Hanging from a motor coupling, this shaft turns a small impeller under the surface of a laboratory bath. Nothing supports it lower down.

Datum: its upper end, which butts against the motor's shaft.
- The coupling has a 6 mm bore and holds the top 11 mm. One M4 set screw bears 5 mm below the datum, on a face 2.5 mm from the axis.
- The impeller's D-shaped bore is 7 mm deep, for the same 6 mm and 2.5 mm; its bottom must sit 98 mm below the datum. An M3 screw from below retains it. Impeller and screw weigh about 11 g.
- On the way the shaft passes a loose washer with a 6.4 mm bore.
- 3,000 rpm, torque up to 0.2 N·m.
- Water, glycol, alcohol or silicone oil, -40 to 200 °C.
- 2,500 a year.

With no lower bearing, straightness and stiffness count most. The shaft is 304 stainless for the liquids, faced and tapped on a lathe and then ground centreless to 5.96 mm, which gives a close fit in the coupling.

It is 98 mm long, with 87 mm hanging free. Its stiffness at the impeller is 3EI/L³, about 54 N/mm. With the 11 g of impeller and screw and a quarter of the shaft's own 21 g, it would resonate near 290 Hz in air, far above the 50 Hz of running. Liquid lowers that figure, but there is room.

Milled flats at both ends lie 2.5 mm from the axis. The upper one is 9 mm long, so the set screw lands fully on it. The lower one is 8 mm, 1 mm longer than the impeller's bore. The lower end is tapped M3, 8 mm deep. Counting only a 5 mm ring round that thread, 0.2 N·m gives about 9 MPa of shear.

The part in CadQuery (millimetres):

```python
"""Pump shaft, upright as it hangs. z = 0 is its lower end; the brief's datum is the upper end, at z = 98."""

import cadquery as cq

DECK_Z = 500
SHEET_T = 1.5
PILLAR_L = 40
STOP_T = 1
PLATE_Z = DECK_Z + STOP_T
PLATE_TOP = PLATE_Z + SHEET_T
POST_L = 70
COVER_Z = PLATE_Z - POST_L - SHEET_T
IMPELLER_Z = COVER_Z - 2
HUB_DEPTH = 7
SHAFT_D, SHAFT_FLAT, SHAFT_PLAY, SHAFT_Z, SHAFT_TAPPED, SHAFT_DRILLED = 6, 2.5, 0.04, IMPELLER_Z - HUB_DEPTH, 8, 10
MOTOR_PLATE_T = 3
MOTOR_SHAFT = (-27, 69)
MOTOR_Z = PLATE_TOP + PILLAR_L + MOTOR_PLATE_T
SHAFT_BUTT = MOTOR_Z + MOTOR_SHAFT[0]  # the two shafts butt in the coupling, which sets the impeller's height
SHAFT_L = SHAFT_BUTT - SHAFT_Z

SHAFT_FLATS = [(0, HUB_DEPTH + 1), (SHAFT_L - 9, SHAFT_L)]

part = cq.Workplane("XY").circle((SHAFT_D - SHAFT_PLAY) / 2).extrude(SHAFT_L)
for z0, z1 in SHAFT_FLATS:
    part = part.cut(
        cq.Workplane("XY", origin=(SHAFT_FLAT, 0, z0))
        .box(SHAFT_D - SHAFT_FLAT, 2 * SHAFT_D, z1 - z0, centered=(False, True, False))
    )
part = part.cut(cq.Workplane("XY").circle(3 / 2).extrude(SHAFT_TAPPED))
part = part.cut(cq.Workplane("XY").circle(2.5 / 2).extrude(SHAFT_DRILLED))

result = part
```
